So that a switch shaft settles in one of three positions, a sprung follower presses on a star disc. Design the follower. Origin: the shaft's axis, seen from the front.

- **Disc:** 4 mm thick, 33 mm radius. At rest a valley faces −75°. Its flanks meet at 24.5 mm radius, each at 62° to the radius, with a 2 mm round at the root. The lobes beside it rise to 32.9 mm.
- **Pivot:** a fixed 8 mm stud at (60, −20), with 4.6 mm between its collar and its clip, in the disc's plane.
- **Spring:** 12 mm outside, 1.8 mm wire, standing upright at X 22 on a floor at Y −74.5. It gives 112 N at 34 mm length and 178 N when a lobe passes. Its top needs locating.

Greased, indoors, 3,000 a year. The follower rubs on hardened steel at every operation.

A flat lever 4 mm thick fits both the disc and the gap on the stud. It is laser cut from C45, then hardened and tempered to 45 HRC, because its nose rubs on the star.

The nose has a 4 mm radius. That is larger than the valley's root, so it rests on both flanks and centres the shaft. From there the lever bends round the disc's rim, with 2.3 mm to spare at the elbow, and ends in an 8.2 mm hole with 3.9 mm of metal round it.

The spring seat is a 14 mm wide edge at Y −40.5, which gives the spring its 34 mm. A tongue 5 mm wide stands 4 mm into the coil and keeps it in place.

The spring acts 38 mm from the pivot and the nose 52.8, so the nose presses with 112 × 38 / 52.8 = 81 N in a valley.

The part in FreeCAD (millimetres):

```python
"""Detent lever. Drawn about the main shaft, its nose in a valley of the lock disc. The spring stands under it, over a tongue."""

import FreeCAD as App
import Part
from FreeCAD import Vector
from math import acos, atan2, cos, degrees, dist, radians, sin

PLAY = 0.2  # of the hole on the stud, in diameter
PLATE = 2.5  # brackets and frame plates
LEVER = 4  # sliders, cranks, forks, lock bolt and lock disc
SKIN = 1.5  # drive covers


def polar(radius, angle, centre=(0, 0)):
    return (centre[0] + radius * cos(radians(angle)), centre[1] + radius * sin(radians(angle)))


def bearing(start, toward):
    return degrees(atan2(toward[1] - start[1], toward[0] - start[0]))


THROW = 60  # degrees from 0 to I or II
BOX_BOTTOM = -80
BOND_SCREW = (22, 208)  # X and depth of a screw in the floor; the spring stands over its nut
PIN = 8
STAR_ROOT = 24.5
STAR_POINT = 41
DETENT_ANGLE = -75
DETENT_PIVOT = (60, -20)
DETENT_ELBOW = (20, -35)
DETENT_SEAT = -40.5
NOSE = 4
DETENT_NOSE = polar(STAR_ROOT + NOSE / sin(radians(bearing((STAR_ROOT, 0), polar(STAR_POINT, THROW / 2)))), DETENT_ANGLE)
DETENT_FOOT = BOX_BOTTOM + 2 * SKIN + PLATE
DETENT_SPRING = (12, 1.8, DETENT_SEAT - DETENT_FOOT)  # 80 to 130 N at the lever's nose, 1 to 2 N m at the shaft


def oblong(x0, x1, y0, y1, radius):
    """A block as thick as the lever, its upright edges rounded."""
    block = Part.makeBox(x1 - x0, y1 - y0, LEVER, Vector(x0, y0, 0))
    return block.makeFillet(radius, [e for e in block.Edges if e.BoundBox.ZLength > LEVER / 2])


def centred(width, height, radius, at=(0, 0)):
    return oblong(at[0] - width / 2, at[0] + width / 2, at[1] - height / 2, at[1] + height / 2, radius)


def arm(root, tip, length, start, end, at=(0, 0), turn=0):
    """A lever between two round ends of the given radii, turned from X."""
    angle = degrees(acos((root - tip) / length))
    root_upper, root_lower = Vector(*polar(root, angle)), Vector(*polar(root, -angle))
    tip_upper, tip_lower = Vector(*polar(tip, angle, (length, 0))), Vector(*polar(tip, -angle, (length, 0)))
    wire = Part.Wire([
        Part.Arc(root_upper, Vector(-root, 0, 0), root_lower).toShape(),
        Part.LineSegment(root_lower, tip_lower).toShape(),
        Part.Arc(tip_lower, Vector(length + tip, 0, 0), tip_upper).toShape(),
        Part.LineSegment(tip_upper, root_upper).toShape(),
    ])
    body = Part.Face(wire).extrude(Vector(0, 0, end - start))
    body.Placement = App.Placement(Vector(at[0], at[1], start), App.Rotation(Vector(0, 0, 1), turn))
    return body


x, seat_half = BOND_SCREW[0], DETENT_SPRING[0] / 2 + 1
nose_arm, pivot_arm = [
    arm(5, radius, dist(DETENT_ELBOW, end), 0, LEVER, DETENT_ELBOW, bearing(DETENT_ELBOW, end))
    for radius, end in ((NOSE, DETENT_NOSE), (PIN, DETENT_PIVOT))
]
part = nose_arm.fuse(pivot_arm).removeSplitter()
part = part.fuse(oblong(x - seat_half, x + seat_half, DETENT_SEAT, DETENT_ELBOW[1] + 2, 1)).removeSplitter()
part = part.fuse(centred(5, 8, 1.5, (x, DETENT_SEAT))).removeSplitter()
part = part.cut(Part.makeCylinder((PIN + PLAY) / 2, LEVER, Vector(*DETENT_PIVOT)))

result = part
Part.show(result)
```
